A 13 g lithium pouch battery sits between two upright walls in a toy quadcopter. In a crash it must not strike them, and it must still pull out downward by hand for each charge. One cushion goes at each end, 400,000 a year in all.

- Battery end face: 25 mm wide, 8 mm high.
- Gap between end face and wall: 1.8 mm.
- The smaller wall is 23 mm wide and 8.3 mm high.
- The cushion stays on the wall when the battery comes out.
- It must press lightly: a pouch cell may not be squeezed hard.

Soft foam spreads a knock over the pouch's end face, where a moulded rib would dent it. It is blanked from self-adhesive strip on a steel-rule die, a cheap tool, and sticks to the wall with no other fixing.

At 2 mm thick it is squeezed by 0.2 mm in the 1.8 mm gap. That is enough to stop the battery rattling and little enough to let it slide out.

The pad is 20 × 7 mm. It covers most of the end face but stays inside the edges of the smaller wall, so one size serves both ends. The corners have a 2 mm radius, so they do not lift as the battery slides past.

CAD program (build123d, mm):

```python
"""End pad. ."""

from build123d import *

PAD_SIZE = (7, 20)
PAD_CORNER = 2
END_PAD = 2
thickness = END_PAD

with BuildPart() as part:
    with BuildSketch():
        RectangleRounded(*PAD_SIZE, PAD_CORNER)
    extrude(amount=thickness)

result = part.part
```
